The back of a folding camera drone needs a visible cover, 100,000 a year, that also holds the upper ends of the two front arm hinges. With x from the middle plane, y toward the tail and z up from the ground, it meets the frame along a line at z = 41.3 at y = -74, 43.8 from y = -54 to -35, and 49 from y = -5 to the tail at 61; the frame offers screw seats at (±20, -68.5, 41.2), (±23.5, -57, 43.8) and (±9, 53, 49), the last two pairs with 3.4 mm sockets 1 mm deep, for 1.4 x 5 mm screws that come up from below with their heads at z = 40, 41.6 and 46.8, its side walls end under the cover at x = ±17.8 to ±19.2, and a nose bezel sits in a window across the front joint, with 1 mm tabs on the first pair of seats. Each arm turns on a 7 mm journal at (±24.6, -44.4), z = 43.7 to 46.3, which has a 0.3 mm chamfer on top, pushes inward and 30° toward the tail with up to 120 N in a knock, and lets four 0.8 mm leads out toward the middle, and wiring inside reaches z = 50.

This is a large visible skin with hinge seats inside, so I mould it in ABS, which takes paint well, with a 1.2 mm wall. It parts along the rim, and everything inside points down.

Each journal gets a ring with a 7.2 mm bore. The ring is open toward the middle by 4.2 mm for the leads, and a buttress on each side of the gap stiffens it where it is cut. A knock pushes the journal against the edge of that gap, where only about 3 mm of its width bears: 120/(3 x 1.95) = 21 MPa, about half of what ABS yields at.

Six bosses come down to the frame's seats and end in 3.2 mm spigots, 1 mm long on the last two pairs. The front pair stands in the holes of the bezel's tabs, so that the same screws clamp the bezel. These spigots are 0.8 mm long and stop 0.2 mm short of the frame: if they were as long as the tabs are thick, they would land on it first wherever a tab is moulded a little thin, and the bezel would stay loose. Two long ribs stand over the frame's side walls and carry a hand's pressure into them.

The roots of ribs and bosses have only 0.3 mm radius, because a thicker root would sink the painted skin more. A 1.2 mm skin hides only about 0.7 mm behind it, so the side ribs are 0.7 mm thick where they meet it: at 1.2 mm they would draw two long marks down the back. The hinge rings are 1.2 to 1.3 mm thick there and the bosses 4.5 mm. They need their thickness and do sink the skin, so it is filled and rubbed flat over these eight places before it is painted, which is handwork on every cover. A groove 0.5 mm wide and 0.25 mm deep draws a panel on the back.

The model, in CadQuery:

```python
"""Top shell."""

import math
import cadquery as cq

WALL = 1.2
DRAFT = 0.6  # ribs, bosses and the skin's sides, inside and out
RIB_ROOT_R = WALL / 4
CORE_R = 0.9  # the least radius in the plan of a cored room
SCREW_L = 5
PILOT = 1.1
BOSS_D, WELL_D = 3.2, 5  # across the spigots; the bosses above them are 0.6 slimmer than WELL_D
TIP_ROOM = 0.6  # under a screw's tip
PLAY = 0.2  # across a moulded running fit
FRONT_HINGE, FRONT_LEVEL, FRONT_ROOT = (24.6, -44.4), 48.5, -5
ROOT_STEP = 0.2
JOURNAL_D = 7
LEAD_GAP = 4.2
END_PLAY = 0.1
SEAT_D = JOURNAL_D + PLAY + 2 * WALL
NOSE_Z = 41.3
BODY_HALF = 19.5
BODY_REAR = 60.4
FRONT_SEAT_Z = FRONT_LEVEL + FRONT_ROOT + ROOT_STEP + END_PLAY
RIM = [(-74, NOSE_Z), (-54, FRONT_SEAT_Z), (-35, FRONT_SEAT_Z), (-5, 49)]  # where the top shell ends: y, z
NOSE_PLAN = [(0, -87.7, 72), (38, -70)]
TOP_PLAN = [*NOSE_PLAN, (38, -38.5), (24.2, -11, 60), (21.6, 40, 2), (14.1, 47, 4), (13.9, 60.1, 1.5), (0, 61.8, 80)]
BACK = [  # y, then the control points of half a section, from the crest to the side
    (-83, [(0, 44.3), (7.5, 44.3), (11.3, 43.4), (13.3, 45.2), (19.5, 46.3), (25.5, 45.3), (28.3, 42.6), (28.3, 38)]),
    (-74, [(0, 47), (8.5, 46.8), (12.6, 44.9), (14.2, 46.5), (20.5, 47.2), (26.5, 46.1), (29.1, 43.2), (29.1, 38)]),
    (-63, [(0, 50.3), (9.5, 50), (16, 46.9), (17.4, 48.1), (23, 48.4), (28, 47), (30.4, 44), (30.4, 38)]),
    (-51, [(0, 53.3), (9, 53.3), (19.5, 50.4), (22, 49.4), (25, 49.9), (30, 48.2), (31.8, 45), (31.8, 38)]),
    (-39, [(0, 55.5), (9.5, 55.5), (20, 53), (24, 51.6), (28, 50.5), (31.8, 49.1), (32.9, 46), (32.9, 38)]),
    (-25, [(0, 57.1), (9.5, 57.1), (19.5, 54.4), (24, 52.7), (28.5, 50.8), (33, 49.2), (33.8, 46), (33.8, 38)]),
    (-7, [(0, 58.2), (8, 58.2), (16.5, 55.6), (21, 53), (26, 50.3), (30, 47.5), (32, 44), (32, 38)]),
    (14, [(0, 58.2), (7.5, 58.2), (15, 55.6), (19.5, 52.9), (24, 49.8), (28, 46.5), (30, 43), (30, 38)]),
    (36, [(0, 57.3), (7, 57.3), (14, 55.2), (18.5, 52.7), (23, 49.7), (27, 46.5), (29, 43), (29, 38)]),
    (52, [(0, 55.7), (7, 55.7), (14, 54.1), (18.5, 52.2), (23, 49.5), (27, 46.5), (29, 43), (29, 38)]),
    (65, [(0, 54), (7, 54), (14, 53), (18.5, 51.5), (23, 49), (27, 46), (29, 43), (29, 38)])]
PANEL_PLAN, PANEL_GROOVE = [(0, -26.5, 90), (20.2, -23.4, 4.5), (15.3, 1, 70), (13.6, 42.6, 4.5)], (0.5, 0.25)
TOP_SCREWS = [(20, -68.5, 42.2), (23.5, -57, FRONT_SEAT_Z), (9, 53, 49)]  # where the bosses meet
SPIGOT_H, TAB_SPIGOT_H = 1, 0.8  # the front pair is shorter than the bezel's tabs are thick, so that it clamps them
EYE_X, EYE_HALF = 19.7, (7.9, 4)
BRIDGE_Z = (-1.7, 2.5)
BRIDGE_BOW = 1.25
BRIDGE_BLEND = 5
BEZEL_T = 2.6
NOSE_R = NOSE_PLAN[0][2]
NOSE_Y = NOSE_PLAN[0][1] + NOSE_R * (math.hypot(1, (NOSE_PLAN[1][1] - NOSE_PLAN[0][1]) / NOSE_PLAN[1][0]) - 1)


def slope(angle):
    return math.tan(math.radians(angle))


def both(half):
    """A whole plan from its left half."""
    return [*half, *((-p[0], *p[1:]) for p in reversed(half) if p[0])]


def pairs(places):
    return [(side * p[0], *p[1:]) for p in places for side in (1, -1)]


def flipped(shape):
    """The shape, and its twin on the other side."""
    return [shape, shape.mirror("YZ")]


def rectangle(x0, x1, y0, y1):
    return [(x0, y0), (x1, y0), (x1, y1), (x0, y1)]


def eased(plan, least):
    """The plan with no rounded corner tighter than least."""
    return [(*p[:2], *(max(r, least) for r in p[2:])) for p in plan]


def outline(plan, z=0, inset=0):
    """The plan's wire at height z, moved inward by inset."""
    points = [cq.Vector(p[0], p[1], z) for p in plan]
    hand = math.copysign(1, sum(a.cross(b).z for a, b in zip(points, points[1:] + points[:1])))
    corners = []
    for k, point in enumerate(points):
        a = (point - points[k - 1]).normalized()
        b = (points[(k + 1) % len(points)] - point).normalized()
        point = point + cq.Vector(0, 0, hand).cross(a + b) * (inset / (1 + a.dot(b)))
        r = max(plan[k][2] - inset * math.copysign(1, hand * a.cross(b).z), 0.15) if len(plan[k]) > 2 else 0
        if r:
            half = a.getAngle(b) / 2
            reach = r * math.tan(half)
            middle = point + (b - a).normalized() * (r * (1 / math.cos(half) - 1))
            corners.append([point - a * reach, middle, point + b * reach])
        else:
            corners.append([point])
    edges = []
    for corner, following in zip(corners, corners[1:] + corners[:1]):
        if len(corner) > 1:
            edges.append(cq.Edge.makeThreePointArc(*corner))
        edges.append(cq.Edge.makeLine(corner[-1], following[0]))
    return cq.Wire.assembleEdges(edges)


def stack(plan, levels):
    """Ruled through the plan at each (z, inset)."""
    return cq.Solid.makeLoft([outline(plan, z, inset) for z, inset in levels], True)


def prism(plan, root, tip, inset=0, true_at=None, draft=DRAFT):
    """The plan from height root to height tip, narrowing toward the tip; it has its size at true_at, or else at the root."""
    true_at, lean = root if true_at is None else true_at, math.copysign(slope(draft), tip - root)
    return stack(plan, [(z, inset + (z - true_at) * lean) for z in (root, tip)])


def rib(x0, x1, y0, y1, root, tip):
    """A drafted block, measured at its tip."""
    return prism(rectangle(x0, x1, y0, y1), root, tip, true_at=tip)


def post(x, y, d, root, tip):
    """A drafted boss or cored hole, d across at its tip."""
    high = abs(tip - root)
    return cq.Solid.makeCone(d / 2 + high * slope(DRAFT), d / 2, high, cq.Vector(x, y, root), cq.Vector(0, 0, math.copysign(1, tip - root)))


def rod(x, y, d, z0, z1):
    return cq.Solid.makeCylinder(d / 2, z1 - z0, cq.Vector(x, y, z0), cq.Vector(0, 0, 1))


def is_ridge(edge, shape):
    """Whether two faces of the shape meet in a ridge at that edge."""
    faces = edge.ancestors(shape, "Face").Faces()
    if len(faces) != 2:
        return False
    middle = edge.positionAt(0.5)
    one, other = [face.normalAt(middle) for face in faces]
    if one.cross(other).Length <= 0.4:
        return False
    # at a ridge the first face lies behind the second one
    behind = cq.Vertex.makeVertex(*(middle - other * 0.05).toTuple())
    before = cq.Vertex.makeVertex(*(middle + other * 0.05).toTuple())
    return faces[0].distance(behind) < faces[0].distance(before)


def within(edge, y0, y1, z0, z1):
    """Whether the edge's middle lies in that room."""
    p = edge.positionAt(0.5)
    return y0 < p.y < y1 and z0 < p.z < z1


def screw_pilot(x, y, head_z, start):
    """The pilot hole from height start, for a screw whose head bears at head_z and which points up."""
    return post(x, y, PILOT - 0.04, start, head_z + SCREW_L + TIP_ROOM)


def bspline(poles):
    """The uniform cubic B-spline with these control points, drawn through its knots."""
    p = poles
    knots = [
        p[0],
        p[1] * (1 / 4) + p[2] * (7 / 12) + p[3] * (1 / 6),
        *((p[k] + p[k + 1] * 4 + p[k + 2]) * (1 / 6) for k in range(2, len(p) - 4)),
        p[-2] * (1 / 4) + p[-3] * (7 / 12) + p[-4] * (1 / 6),
        p[-1],
    ]
    return cq.Edge.makeSpline(
        knots,
        tangents=[(p[1] - p[0]) * 3, (p[-1] - p[-2]) * 3],
        parameters=[float(k) for k in range(len(knots))],
        scale=False,
    )


def hull(inset=0):
    """The back as a smooth solid, or what lies inset inside it."""
    sections = []
    nets = [[cq.Vector(x, y, z) for x, z in both(half[::-1])] for y, half in BACK]
    for k, net in enumerate(nets):
        poles = []
        for i, pole in enumerate(net):
            sideways = (pole - net[max(i - 1, 0)]) + (net[min(i + 1, len(net) - 1)] - pole)
            normal = (nets[min(k + 1, len(nets) - 1)][i] - nets[max(k - 1, 0)][i]).cross(sideways).normalized()
            flat = cq.Vector(normal.x, 0, normal.z)
            poles.append(pole - flat * (inset / flat.Length**2))
        for i in (0, -1):
            poles[i] = cq.Vector(poles[i].x + math.copysign(0.15, poles[i].x), poles[i].y, net[i].z - inset)
        sections.append(cq.Wire.assembleEdges([bspline(poles), cq.Edge.makeLine(poles[-1], poles[0])]))
    return cq.Solid.makeLoft(sections)


def back(inset=0):
    sides = prism(both(eased(TOP_PLAN, inset + CORE_R)), 30, 62, inset, true_at=NOSE_Z + 4)
    return hull(inset).intersect(sides).clean()


def under_rim():
    points = [(-120, RIM[0][1]), *RIM, (100, RIM[-1][1]), (100, -20), (-120, -20)]
    return cq.Workplane("YZ").polyline(points).close().extrude(70, both=True)


def upper_seat(high):
    """The ring for an upper journal, hanging down to z = 0. The leads leave toward -X, between two buttresses."""
    buttresses = rib(-SEAT_D / 2 - 1.4, -2, -LEAD_GAP / 2 - WALL, LEAD_GAP / 2 + WALL, high, 0)
    ring = post(0, 0, SEAT_D, high, 0).fuse(buttresses).clean()
    bore = post(0, 0, JOURNAL_D + PLAY - 2 * high * slope(DRAFT), 0, high)
    lead_in = cq.Solid.makeCone(JOURNAL_D / 2 + 0.35, JOURNAL_D / 2, 0.35)
    gap = prism(rectangle(-8, -1, -LEAD_GAP / 2, LEAD_GAP / 2), -1, high + 1)
    return ring.cut(bore, lead_in, gap).clean()


def bridge_blend(grow, side):
    """The blend of the right eye into the bridge's upper (side 1) or lower (-1) edge: its angle on the eye, and its arc's three points."""
    a, b, r = EYE_HALF[0] + grow, EYE_HALF[1] + grow, BRIDGE_BLEND - grow
    bow_r = (EYE_X**2 + BRIDGE_BOW**2) / (2 * BRIDGE_BOW)
    bow_centre = cq.Vector(0, BRIDGE_Z[side > 0] + side * grow - bow_r, 0)
    near, far = math.pi / 2, math.pi
    for _ in range(60):
        angle = side * (near + far) / 2
        on_eye = cq.Vector(EYE_X + a * math.cos(angle), b * math.sin(angle), 0)
        centre = on_eye + cq.Vector(b * math.cos(angle), a * math.sin(angle), 0).normalized() * r
        if side * ((centre - bow_centre).Length - bow_r) > r:
            near = abs(angle)
        else:
            far = abs(angle)
    on_bridge = bow_centre + (centre - bow_centre).normalized() * bow_r
    middle = centre + (on_eye + on_bridge - centre * 2).normalized() * r
    return math.degrees(angle), [on_eye, middle, on_bridge]


def bezel_outline(grow=0):
    """Two eyes and the bridge between them, seen from the front, about the eyes' level."""
    a, b = EYE_HALF[0] + grow, EYE_HALF[1] + grow
    upper, upper_arc = bridge_blend(grow, 1)
    lower, lower_arc = bridge_blend(grow, -1)
    upper_left, lower_left = [[cq.Vector(-p.x, p.y, 0) for p in arc] for arc in (upper_arc, lower_arc)]
    return cq.Wire.assembleEdges([
        cq.Edge.makeEllipse(a, b, pnt=cq.Vector(EYE_X, 0, 0), angle1=lower, angle2=upper),
        cq.Edge.makeThreePointArc(*upper_arc),
        cq.Edge.makeThreePointArc(upper_arc[-1], cq.Vector(0, BRIDGE_Z[1] + grow, 0), upper_left[-1]),
        cq.Edge.makeThreePointArc(*reversed(upper_left)),
        cq.Edge.makeEllipse(a, b, pnt=cq.Vector(-EYE_X, 0, 0), angle1=180 - upper, angle2=180 - lower),
        cq.Edge.makeThreePointArc(*lower_left),
        cq.Edge.makeThreePointArc(lower_left[-1], cq.Vector(0, BRIDGE_Z[0] - grow, 0), lower_arc[-1]),
        cq.Edge.makeThreePointArc(*reversed(lower_arc)),
    ])


NOSE = cq.Plane(origin=(0, NOSE_Y, NOSE_Z), xDir=(1, 0, 0), normal=(0, -1, 0))


def nose_round(less):
    """What lies more than less behind the nose's curved face, in the bezel's coordinates."""
    axis = cq.Plane(origin=(0, -15, -NOSE_R), xDir=(0, 0, -1), normal=(0, 1, 0))
    return cq.Workplane(axis).circle(NOSE_R - less).extrude(30).val()


def nose_window():
    front = bezel_outline(PLAY / 2).translate(cq.Vector(0, 0, 3))
    window = cq.Solid.extrudeLinear(front, [], cq.Vector(0, 0, -14))
    return window.cut(nose_round(BEZEL_T + END_PLAY)).moved(cq.Location(NOSE))


seats = flipped(upper_seat(10).translate(cq.Vector(*FRONT_HINGE, FRONT_SEAT_Z)))
bosses = [post(x, y, WELL_D - 0.6, 60, z) for x, y, z in pairs(TOP_SCREWS)]  # over these and the seats the skin is filled and rubbed flat before painting
side_ribs = flipped(rib(BODY_HALF - 1.25, BODY_HALF - 0.75, -26, 44, 60, FRONT_SEAT_Z))  # 0.7 thick at the skin, which hides no more
panel = [prism(both(PANEL_PLAN), 45, 62, inset, draft=0) for inset in (0, PANEL_GROOVE[0])]
groove = panel[0].cut(panel[1]).cut(hull().translate(cq.Vector(0, 0, -PANEL_GROOVE[1])))
room = back(WALL).cut(*seats, *bosses, *side_ribs).clean()
roots = [
    edge
    for edge in room.Edges()
    if within(edge, TOP_SCREWS[0][1] - BOSS_D, BODY_REAR, NOSE_Z + EYE_HALF[1], 62) and is_ridge(edge, room)
]
room = room.fillet(RIB_ROOT_R, roots)  # more would sink the painted skin deeper
spigots = [
    rod(x, y, BOSS_D, z - high, z + 0.5)
    for places, high in ((TOP_SCREWS[:1], TAB_SPIGOT_H), (TOP_SCREWS[1:], SPIGOT_H))
    for x, y, z in pairs(places)
]
pilots = [screw_pilot(x, y, z - SPIGOT_H - WALL, z - 2) for x, y, z in pairs(TOP_SCREWS)]

result = (
    cq.Workplane(obj=back())
    .cut(under_rim())
    .cut(room)
    .cut(nose_window())
    .cut(groove)
    .union(cq.Compound.makeCompound(spigots))
    .cut(cq.Compound.makeCompound(pilots))
)
```
